- Holds a drone's camera and turns with it on the pitch motor.
- Datum: pitch axis (x) where the viewing axis (z) crosses it.
- Motor: turning face at x = -12, 11 mm across, M1.6 threads at z = ±3.2, hollow shaft of 2.4 mm for the leads.
- Camera module: 13 mm square, z = -6 to 2, with a 12 mm lens up to z = 7.8. It goes in from the side away from the motor, which a lid closes from x = 6.7 on.
- Window: glass 17 x 15 x 1 mm in front of the lens.
- Stop: a fixed 2 mm pin parallel to the pitch axis, 7 mm from it, with its tip at x = -8. The camera turns 180° and must stop 2° beyond each end. Seen from the camera, the pin runs from 25° above +y, down past -z, to 25° below -y.
- Light weight matters, since a 0.004 N m motor turns it.
- One per aircraft, 150 a year.

A weak motor has to turn this part quickly, so it should be small, light and close round the pitch axis. I sinter it in PA12. The body is 18 mm deep and 20 mm high, with rounded corners.

The module slides in sideways with 0.2 mm of play. An 11 mm opening lies in front of the lens, and the glass is bonded in a recess 0.6 mm deep.

On the motor's side a 10 mm boss stands out 2 mm to meet the turning face. The M1.6 heads sit inside on 2 mm of nylon, and a central hole passes the leads.

Round the boss runs a curved groove for the stop pin, 2.8 mm wide. It spans about 200°: the 180° of travel, 2° over at each end, and the pin's own width. It ends 0.4 mm past the pin's tip and leaves 0.9 mm of wall to the module.

CAD program (build123d, mm):

```python
"""Camera shell."""

import math
from build123d import *

PLAY = 0.2  # round sintered pieces
TILT_MOTOR = (11, 11, 6, 2.4, 1.6, 3.2, 3.2)
TILT_X = -23
TILT_GRIP = 2
TILT_HEAD_D = 3.2
CAMERA, CAMERA_Z, CAMERA_SPLIT, WINDOW = (20, 18), (-10, 10), 6.7, (17, 15, 1)
CAMERA_R, CAMERA_BEVEL, WINDOW_R = 5, 0.6, 3.5
SENSOR = 13
PITCH_RANGE = 180
OVERRUN = 2
STOP_D = 2
PITCH_STOP_R = 7
PITCH_STOP_ANGLE = 25
PITCH_STOP_X = -8
CLEAR = {1.6: 1.8, 2: 2.4, 2.5: 2.9, 3: 3.4}
ADD, CUT, KEEP = Mode.ADD, Mode.SUBTRACT, Mode.INTERSECT


def block(xs, ys, zs, mode=ADD, r=0):
    """A block between bounds, with upright edges of radius r. One number stands for a centred size."""
    (x0, x1), (y0, y1), (z0, z1) = (sorted(s) if isinstance(s, tuple) else (-s / 2, s / 2) for s in (xs, ys, zs))
    with BuildSketch(Plane.XY.offset(z0)) as base:
        with Locations(((x0 + x1) / 2, (y0 + y1) / 2)):
            RectangleRounded(x1 - x0, y1 - y0, r) if r else Rectangle(x1 - x0, y1 - y0)
    extrude(Plane.XY.offset(z0) * base.sketch_local, z1 - z0, dir=(0, 0, 1), mode=mode)


def rounds(d, spots, span, mode=ADD, axis="Z"):
    """Cylinders along an axis over span, at spots on the two other axes."""
    low, high = sorted(span) if isinstance(span, tuple) else (-span / 2, span / 2)
    mid = (low + high) / 2
    places = {"X": lambda a, b: Location((mid, a, b), (0, 90, 0)), "Y": lambda a, b: Location((a, mid, b), (90, 0, 0)), "Z": lambda a, b: Pos(a, b, mid)}
    with Locations(*[places[axis](*spot) for spot in spots]):
        Cylinder(d / 2, high - low, mode=mode)


def holes(d, spots, span, axis="Z"):
    rounds(d, spots, span, CUT, axis)


def prism(points, span, mode=ADD, axis="Z", radii=None):
    """An outline on the two other axes, extruded along an axis over span. radii rounds corners by their number."""
    low, high = sorted(span) if isinstance(span, tuple) else (-span / 2, span / 2)
    plane = {"X": Plane.YZ.offset(low), "Y": Plane.XZ.offset(-high), "Z": Plane.XY.offset(low)}[axis]
    extrude(plane * outline(points, radii), high - low, dir=plane.z_dir, mode=mode)


def outline(points, radii=None):
    with BuildSketch() as shape:
        with BuildLine():
            Polyline(*points, close=True)
        make_face()
        for k, r in (radii or {}).items():
            fillet(shape.vertices().sort_by_distance((*points[k], 0))[0], r)
    return shape.sketch


def sector(radii, angles):
    """A ring's sector about the origin, between two radii and two angles."""
    (r0, r1), (a0, a1) = radii, angles
    with BuildSketch() as shape:
        with BuildLine():
            inner, outer = (CenterArc((0, 0), r, a0, a1 - a0) for r in (r0, r1))
            Line(inner @ 0, outer @ 0)
            Line(inner @ 1, outer @ 1)
        make_face()
    return shape.sketch


def stop_angle(r):
    """How far a stop's face stands from the end of a range, for a dowel at radius r."""
    return OVERRUN + math.degrees(math.asin(STOP_D / 2 / r))


CAMERA_FACE = TILT_X + TILT_MOTOR[1]
CAMERA_SCREWS = [(0, -TILT_MOTOR[6]), (0, TILT_MOTOR[6])]


def camera_body():
    """About the pitch axis, with the window up."""
    (w, d), (low, high) = CAMERA, CAMERA_Z
    with BuildPart() as body:
        block(w, d, CAMERA_Z, r=CAMERA_R)
        chamfer(body.edges().group_by(Axis.Z)[-1], CAMERA_BEVEL)
        prism([(-d / 2 - 0.1, high), (-d / 2 - 0.1, low), (d / 2 + 0.1, low), (d / 2 + 0.1, high)], w, KEEP, "X", {1: 6, 2: 6})
        block(WINDOW[0] + PLAY, WINDOW[1] + PLAY, (high - 0.6, high), CUT, WINDOW_R + PLAY / 2)
    return body.part


beyond, half = stop_angle(PITCH_STOP_R), STOP_D / 2 + 0.4
groove = sector((PITCH_STOP_R - half, PITCH_STOP_R + half), (PITCH_STOP_ANGLE - PITCH_RANGE - beyond, PITCH_STOP_ANGLE + beyond))
with BuildPart() as shell:
    add(camera_body())
    rounds(TILT_MOTOR[0] - 1, [(0, 0)], (CAMERA_FACE, -SENSOR / 2), axis="X")
    extrude(Plane.YZ.offset(CAMERA_FACE) * groove, PITCH_STOP_X + 0.4 - CAMERA_FACE, dir=(1, 0, 0), mode=CUT)
    block((CAMERA_SPLIT, 20), 30, 30, CUT)
    block((-SENSOR / 2 - PLAY, 20), SENSOR + 2 * PLAY, (-6, CAMERA_Z[1] - 2), CUT)
    holes(11, [(0, 0)], (0, CAMERA_Z[1]))
    holes(TILT_MOTOR[3], [(0, 0)], (CAMERA_FACE, 0), "X")
    holes(CLEAR[1.6], CAMERA_SCREWS, (CAMERA_FACE, 0), "X")
    holes(TILT_HEAD_D, CAMERA_SCREWS, (CAMERA_FACE + TILT_GRIP, 0), "X")

result = shell.part
```
